Design the case of a right-angle worm reducer, 5,000 a year. Datum: the output axis at the wheel's mid-plane.
- The worm axis is 40 mm above, square to the output axis.
- The wheel, 64.5 across and 14 wide, enters from the side and must drop 4 mm to pass under the worm.
- Side plates seat at ±30.5 with 65.97 spigots, 13.5 long, and four M5 screws each on an 86 circle. Their faces are plain; a 2 mm cord seals each.
- At one worm end, a pair of 35 mm bearings stops 27.5 from the datum. A cover seats at 55, with a 34.97 spigot and three M5 on a 45 circle.
- At the other end is a floating 32 mm bearing. A flange seats at 55, with a 31.97 spigot and six M5 on a 45 circle.
- Screws enter up to 10 mm.
- Worm thrust is 1,000 N either way.
- It holds 0.07 litre of oil, filled through an M10 x 1 taper plug above the oil.

The case is a drum for the wheel crossed by a barrel for the worm. The end screws, on a 45 circle, fix the barrel at 54 mm outside and leave openings of only 32 and 35. Steel cores drawn through those would leave an 11 mm wall, so I cast it in a gravity die round a sand core, with 4.5 mm walls.

The drum is 100 mm across, which leaves room to lower the wheel. Each side has a 66 mm bore, just wider than the wheel, that also locates the plate. O-ring grooves 1.55 deep go round these bores, as the plates are plain.

The worm bore is 35 mm down to a shoulder at 27.5, which takes thrust one way, then 32 through, so both seats are bored in line from one end. M5 threads are 11.3 deep, in bosses and thick collars. The plug has its own pad high on one side.

The part in CadQuery (millimetres):

```python
"""Housing."""

from math import radians, tan
import cadquery as cq

centres = 40
draft = 2
end_bearing, input_bearing = (15, 35, 11), (20, 32, 7)  # 7202, 6804
end_shim = (28, 35, 0.5)
side_groove_d = 72
side_groove_width = 2.5
side_groove_depth = 1.55
screw_d = 5
tap_drill = 4.2
hole_play = 0.01
end_seat, input_seat = (size[1] + hole_play for size in (end_bearing, input_bearing))
drum_d, drum_half, barrel_d, barrel_half, gusset_width = 100, 30.5, 54, 55, 26
bead_d, bead_circle, bead_angle, bead_start, bead_blend = 8, 49, 35, -52, 4
seam_radius, seam_height = 0.6, 0.3
side_circle, side_screws, end_circle, cover_screws, flange_screws = 86, 4, 45, 3, 6
housing_stock, wall, side_ring, register_d, boss_d, boss_depth = 1.1, 4.5, 6.5, 66, 11, 16
end_collar, input_collar, ring_lead, tap_depth, drill_past = 31, 17, 1, 11.3, 1.3
plug_d, plug_length, plug_pad_d, plug_x, plug_z = 10, 8, 18, 31, 46.5  # M10x1 filler plug on the far side, above the oil
cover_spigot = 5
nut_face = -barrel_half + cover_spigot + end_shim[2]
end_shoulder = nut_face + 2 * end_bearing[2]
side_faces = [cq.Plane((0, way * drum_half, 0), (1, 0, 0), (0, way, 0)) for way in (-1, 1)]
end_faces = [cq.Plane((way * barrel_half, 0, centres), (0, 0, -1), (way, 0, 0)) for way in (-1, 1)]


def slope(length, angle=draft):
    return length * tan(radians(angle))


def tapped(part, face, circle, count):
    """Blind M5 holes on a bolt circle."""
    return (
        part.copyWorkplane(cq.Workplane(face))
        .polarArray(circle / 2, 0, 360, count)
        .cboreHole(tap_drill, screw_d, tap_depth, tap_depth + drill_past)
    )


def housing_core():
    """The sand core: wheel room and worm chamber between two end collars and two side rings."""
    room_half, start, end = drum_half - side_ring, end_collar - barrel_half + 0.5, barrel_half - input_collar - 0.5
    core = (
        cq.Workplane("XZ")
        .circle(drum_d / 2 - wall + slope(drum_half))
        .extrude(room_half, both=True, taper=draft)
        .faces("<Y or >Y")
        .edges()
        .fillet(2)
    )
    chamber = (
        cq.Workplane("YZ", origin=(start, 0, centres))
        .circle(barrel_d / 2 - wall)
        .extrude(end - start)
        .edges("%CIRCLE")
        .fillet(3)
    )
    core = core.union(chamber)

    down = cq.Vector(0, 0, -1)
    boss = cq.Solid.makeCone(boss_d / 2 + slope(boss_depth, 5), boss_d / 2, boss_depth, dir=down)
    for face in side_faces:
        core = (
            core.copyWorkplane(cq.Workplane(face))
            .polarArray(side_circle / 2, 0, 360, side_screws)
            .cutEach(lambda loc: boss.moved(loc), useLocalCoords=True)
        )
    for face, depth in zip(end_faces, (end_collar, input_collar)):
        collar = cq.Solid.makeCone(barrel_d / 2, barrel_d / 2 - 1, depth, dir=down)
        core = core.cut(cq.Workplane(obj=collar.moved(face.location)))

    passage = (
        cq.Workplane("YZ", origin=(start + 1, 0, centres))
        .circle(input_bearing[1] / 2 + 0.3)
        .extrude(end - start - 2)
    )
    register = cq.Workplane("XZ").circle(register_d / 2 + 1).extrude(room_half, both=True)
    return core.union(passage).union(register)


def housing_body():
    """The outside of the casting, parted on y = 0; the origin lies on the output axis."""
    half, end = drum_half + housing_stock, barrel_half + housing_stock
    drum = (
        cq.Workplane("YZ")
        .polyline([(-half, 0), (-half, -drum_d / 2), (half, -drum_d / 2 - slope(2 * half)), (half, 0)])
        .close()
        .revolve(360, (0, 0, 0), (1, 0, 0))
    )
    barrel = cq.Workplane("YZ", origin=(-end, 0, centres)).circle(barrel_d / 2).extrude(2 * end)
    near_side = cq.Workplane("XZ").rect(4 * barrel_half, 4 * barrel_half).extrude(2 * drum_half)
    body = (
        drum.union(barrel)
        .edges("not (%LINE or %CIRCLE)")
        .fillet(2)
        .intersect(near_side)
        .mirror("XZ", union=True)
    )

    gusset = (
        cq.Workplane("XZ")
        .polyline([(-drum_d / 2, -8), (drum_d / 2, -8), (barrel_half - 0.5, centres / 2), (0.5 - barrel_half, centres / 2)])
        .close()
        .extrude(gusset_width / 2, both=True, taper=draft)
    )
    body = body.union(gusset)

    bead = (
        cq.Workplane("XZ", origin=(0, 0, centres + bead_circle / 2))
        .polyline([(bead_start, 0), (bead_start, -bead_d / 4), (bead_start + 3, -bead_d / 2), (end, -bead_d / 2), (end, 0)])
        .close()
        .revolve(360, (0, 0, 0), (1, 0, 0))
    )
    for way in (-1, 1):
        body = body.union(bead.rotate((0, 0, centres), (1, 0, centres), way * (90 - bead_angle)))
    upper_edges = cq.selectors.BoxSelector(
        (-2 * barrel_half, -barrel_d, centres + bead_circle / 3),
        (2 * barrel_half, barrel_d, centres + barrel_d / 2 - 1),
    )
    body = body.edges("|X").edges(upper_edges).fillet(bead_blend)

    seam = (
        cq.Workplane("XZ", origin=(0, 0, centres))
        .moveTo(0, -(barrel_d / 2 + seam_height - seam_radius))
        .circle(seam_radius)
        .revolve(360, (0, 0, 0), (1, 0, 0))
    )
    plug_pad = cq.Solid.makeCone(
        plug_pad_d / 2 + slope(2 * plug_length),
        plug_pad_d / 2,
        2 * plug_length,
        cq.Vector(plug_x, half - 2 * plug_length, plug_z),
        cq.Vector(0, 1, 0),
    )
    return body.union(seam).union(cq.Workplane(obj=plug_pad))


housing = (
    housing_body()
    .cut(housing_core())
    .intersect(cq.Workplane("XY").box(2 * barrel_half, 2 * drum_half, 4 * drum_d))
    .cut(cq.Workplane("XZ").circle(register_d / 2).extrude(drum_half, both=True))
)

seat, through, mouth = end_seat / 2, input_seat / 2, slope(ring_lead, 30)
worm_bore = (
    cq.Workplane("XZ", origin=(0, 0, centres))
    .polyline([
        (-barrel_half, 0),
        (-barrel_half, seat + mouth),
        (ring_lead - barrel_half, seat),
        (end_shoulder, seat),
        (end_shoulder, through),
        (barrel_half - ring_lead, through),
        (barrel_half, through + mouth),
        (barrel_half, 0),
    ])
    .close()
    .revolve(360, (0, 0, 0), (1, 0, 0))
)
housing = housing.cut(worm_bore)

for face in side_faces:
    housing = tapped(housing, face, side_circle, side_screws)
    housing = (
        housing.copyWorkplane(cq.Workplane(face))
        .circle((side_groove_d + side_groove_width) / 2)
        .circle((side_groove_d - side_groove_width) / 2)
        .cutBlind(-side_groove_depth)
    )
for face, count in zip(end_faces, (cover_screws, flange_screws)):
    housing = tapped(housing, face, end_circle, count)

housing = (
    housing.copyWorkplane(cq.Workplane("ZX", origin=(plug_x, drum_half, plug_z)))
    .hole(plug_d, 2 * plug_length)
)

result = housing
```
